- Carries a sheet fairing, cables and fittings on the side of a centrifuge basket. One each side, six a year.
- Axes from the pivot, on the hanger's outer face: x sideways, y up, z outward; mm.
- Fixing: M10 threads at (±312, −645), (±312, −700), (±250, −295), (±100, −632). Two pin heads, 68 across and 6 high, at (±200, −680) can bear load.
- Fairing: its cheeks' inner faces lie at x = ±[259 − 0.176(y + 172) − 0.194z]; its belly's at y = −745 + 0.325z. Its rim needs screws all round.
- The fairing weighs about 6 kg and feels 215 g toward −y: 13 kN.
- Fittings, all M6: outlet at (35, −555), screws 62 to each side; camera at (−70, −555), screws 32 above and below, with a 28 mm barrel facing inward; one cable clamp, at (−145, −340) on one side of the basket and (145, −340) on the other, screws 59 to each side.
- The camera must see the model between the hanger's legs.

I need a flat face against the hanger and a rim that follows three sloping walls, so I laser-cut one blank of 6 mm S355 and fold three flanges: two at 101° for the cheeks and one at 108° for the belly. Each is 32 mm long beyond its 10 mm bend. Eighteen M8 threads in them share the fairing's 13 kN, about 0.7 kN each.

In flight everything pulls toward the platform. Two holes of 68.4 mm therefore hang the frame on the pin heads, and eight M10 screws hold it flat.

The middle stays open between uprights about 55 mm wide. A tab rises to y = −505 for outlet and camera, with a 30 mm hole for the barrel, through which the camera sees the model. Its root is screwed to the hanger, because the outlet overhangs it. Diagonal struts 24 mm wide brace the uprights, and each upright has an ear for a cable clamp. Only one ear is used on each frame, but with both, one part serves both sides.

The model, in FreeCAD:

```python
"""Fairing frame."""

import math
import FreeCAD as App
import Part
from FreeCAD import Vector


def sin(degrees):
    return math.sin(math.radians(degrees))


def cos(degrees):
    return math.cos(math.radians(degrees))


def tan(degrees):
    return math.tan(math.radians(degrees))


CLEAR = {3: 3.4, 4: 4.5, 5: 5.5, 6: 6.6, 8: 9, 10: 11, 12: 13.5, 16: 17.5, 20: 22, 24: 26, 30: 33}
PLATFORM_RADIUS = 1800
PIVOT_X = -1185
PLATFORM_TOP = -(PLATFORM_RADIUS + PIVOT_X)  # below the pivot
TAB_RELIEF = 6
TIE_AT = (250, -295)
STUD_X = 200
STUD_Z = -680
STUD_HEAD_D = 68  # the fairing frames hang on these heads
FRAME_SCREWS = [(side * 312, z) for side in (1, -1) for z in (-645, -700)]
FOOT_TIE_AT = (100, -632)  # screws into the hanger's foot hold the frame's tab against the outlet's overhang
FRAME_TIES = [(side * x, z) for x, z in (TIE_AT, FOOT_TIE_AT) for side in (1, -1)]
FAIRING_T = 3
FAIRING_TOP, FAIRING_BOTTOM, FAIRING_HALF = -172, -748, 262
FAIRING_SPLAY = 10
FAIRING_TAPER = 11
BELLY_ANGLE = 18
FRAME_T, FRAME_BEND, FRAME_FLANGE, FRAME_STRIP, FRAME_TOP, FRAME_KNEE = 6, 10, 32, 55, -262, -705
SIDE_SCREWS, BELLY_SCREWS, BELLY_FLANGE = 7, (-192, -64, 64, 192), 250
FRAME_TAB, FRAME_STRUT = (115, -505), ((140, -625), (265, -445), 24)
GRIP_Y = -340
GRIP_X = 145
GRIP_SCREW_X = 59
FRAME_EAR = (75, 36)
CAMERA_AT, CAMERA_SCREWS, CAMERA_HOLE = (-70, -555), [(0, 32), (0, -32)], 30
OUTLET_AT, OUTLET_SCREWS = (35, -555), [(62, 0), (-62, 0)]
UP = Vector(0, 0, 1)


def on_top(points, z, at=(0, 0)):
    return [(Vector(at[0] + x, at[1] + y, z), UP) for x, y in points]


def underneath(points, z, at=(0, 0)):
    return [(Vector(at[0] + x, at[1] + y, z), -UP) for x, y in points]


def drill(shape, places, d, depth, above=1):
    """Holes through a sheet; each place is a point and the direction out of the metal."""
    return shape.cut([Part.makeCylinder(d / 2, depth + 2 * above, point + normal * above, -normal) for point, normal in places])


def fold_directions(a, b):
    """Across a fold from a to b; the sheet lies to its left, and the second direction points out of the sheet's edge."""
    along = (Vector(*b, 0) - Vector(*a, 0)).normalize()
    return along, Vector(along.y, -along.x, 0)


def flange(a, b, angle, length, t, r):
    """Folds a flange up from the edge a to b of a sheet that lies on z = 0."""
    along, out = fold_directions(a, b)

    def at(radius, turn, up=0):
        return Vector(*a, 0) + out * (radius * sin(turn) + up * cos(turn)) + UP * (r + t - radius * cos(turn) + up * sin(turn))

    outer, inner = r + t, r
    profile = Part.Wire([
        Part.Arc(at(outer, 0), at(outer, angle / 2), at(outer, angle)).toShape(),
        Part.LineSegment(at(outer, angle), at(outer, angle, length)).toShape(),
        Part.LineSegment(at(outer, angle, length), at(inner, angle, length)).toShape(),
        Part.LineSegment(at(inner, angle, length), at(inner, angle)).toShape(),
        Part.Arc(at(inner, angle), at(inner, angle / 2), at(inner, 0)).toShape(),
        Part.LineSegment(at(inner, 0), at(outer, 0)).toShape(),
    ])
    return Part.Face(profile).extrude(along * math.dist(a, b))


def on_flange(a, b, angle, t, r, along, up):
    """A place on the outer face of that flange."""
    direction, out = fold_directions(a, b)
    point = Vector(*a, 0) + direction * along
    point += out * ((r + t) * sin(angle) + up * cos(angle))
    point += UP * ((r + t) * (1 - cos(angle)) + up * sin(angle))
    return point, out * sin(angle) - UP * cos(angle)


STUDS = [(STUD_X, STUD_Z), (-STUD_X, STUD_Z)]
FAIRING_SIDE = Vector(1, tan(FAIRING_SPLAY), tan(FAIRING_TAPER))
SIDE_FOLD = 90 + math.degrees(math.atan(tan(FAIRING_TAPER) * cos(FAIRING_SPLAY)))


def frame_x(y, inset=0):
    """Where the fairing frame's side flange starts to bend."""
    setback = (FRAME_T + FRAME_BEND) * tan(SIDE_FOLD / 2) + inset
    return FAIRING_HALF - FAIRING_T * FAIRING_SIDE.Length + (FAIRING_TOP - y) * tan(FAIRING_SPLAY) - setback / cos(FAIRING_SPLAY)


FRAME_BOTTOM = FAIRING_BOTTOM + FAIRING_T / cos(BELLY_ANGLE) + (FRAME_T + FRAME_BEND) * tan(45 + BELLY_ANGLE / 2)
FRAME_FOLDS = [((frame_x(FRAME_KNEE), FRAME_KNEE), (frame_x(FRAME_TOP), FRAME_TOP), SIDE_FOLD), ((-frame_x(FRAME_TOP), FRAME_TOP), (-frame_x(FRAME_KNEE), FRAME_KNEE), SIDE_FOLD),
               ((-BELLY_FLANGE, FRAME_BOTTOM), (BELLY_FLANGE, FRAME_BOTTOM), 90 + BELLY_ANGLE)]
CHEEK_TAPS = [on_flange(*fold, FRAME_T, FRAME_BEND, math.dist(*fold[:2]) * (k + 0.5) / SIDE_SCREWS, FRAME_FLANGE / 2) for fold in FRAME_FOLDS[:2] for k in range(SIDE_SCREWS)]
BELLY_TAPS = [on_flange(*FRAME_FOLDS[2], FRAME_T, FRAME_BEND, BELLY_FLANGE + x, FRAME_FLANGE / 2) for x in BELLY_SCREWS]
FRAME_TAPS = CHEEK_TAPS + BELLY_TAPS
GRIP_SCREWS = [(side * GRIP_X + x, GRIP_Y) for side in (1, -1) for x in (-GRIP_SCREW_X, GRIP_SCREW_X)]
FRAME_FACE_TAPS = on_top(CAMERA_SCREWS, FRAME_T, CAMERA_AT) + on_top(OUTLET_SCREWS, FRAME_T, OUTLET_AT) + on_top(GRIP_SCREWS, FRAME_T)


def slot(foot, head, width, height):
    """A bar with round ends, centred on foot and head."""
    foot, head = Vector(*foot, 0), Vector(*head, 0)
    end = (head - foot).normalize() * (width / 2)
    side = Vector(-end.y, end.x, 0)
    wire = Part.Wire([
        Part.Arc(head - side, head + end, head + side).toShape(),
        Part.LineSegment(head + side, foot + side).toShape(),
        Part.Arc(foot + side, foot - end, foot - side).toShape(),
        Part.LineSegment(foot - side, head - side).toShape(),
    ])
    return Part.Face(wire).extrude(UP * height)


def frame_plate():
    sill = FRAME_FOLDS[2][1][0]
    points = [(0, FRAME_BOTTOM), (sill, FRAME_BOTTOM), (sill, FRAME_BOTTOM + TAB_RELIEF), (frame_x(FRAME_KNEE, 12), FRAME_BOTTOM + TAB_RELIEF), *FRAME_FOLDS[0][:2],
              (frame_x(FRAME_TOP, FRAME_STRIP), FRAME_TOP), (frame_x(PLATFORM_TOP, FRAME_STRIP), PLATFORM_TOP), (FRAME_TAB[0], PLATFORM_TOP), FRAME_TAB, (0, FRAME_TAB[1])]
    outline = Part.makePolygon([Vector(x, y, 0) for x, y in points + points[:1]])
    sheet = Part.Face(outline).extrude(UP * FRAME_T)
    strut = slot(*FRAME_STRUT, FRAME_T)
    ear = Part.makeBox(frame_x(GRIP_Y, FRAME_STRIP / 2) - FRAME_EAR[0], FRAME_EAR[1], FRAME_T, Vector(FRAME_EAR[0], GRIP_Y - FRAME_EAR[1] / 2, 0))
    ear = ear.makeFillet(6, [e for e in ear.Edges if e.BoundBox.ZLength > FRAME_T / 2])
    half = sheet.fuse([strut, ear]).removeSplitter()
    plate = half.fuse(half.mirror(Vector(0, 0, 0), Vector(1, 0, 0))).removeSplitter()
    plate = drill(plate, on_top(STUDS, FRAME_T), STUD_HEAD_D + 0.4, FRAME_T)
    return drill(plate, on_top([CAMERA_AT], FRAME_T), CAMERA_HOLE, FRAME_T)


part = frame_plate()
part = part.fuse([flange(a, b, angle, FRAME_FLANGE, FRAME_T, FRAME_BEND) for a, b, angle in FRAME_FOLDS]).removeSplitter()
part = drill(part, FRAME_TAPS, 8, FRAME_T)
part = drill(part, FRAME_FACE_TAPS, 6, FRAME_T)
part = drill(part, underneath(FRAME_SCREWS + FRAME_TIES, 0), CLEAR[10], FRAME_T)

result = part.removeSplitter()
Part.show(result)
```
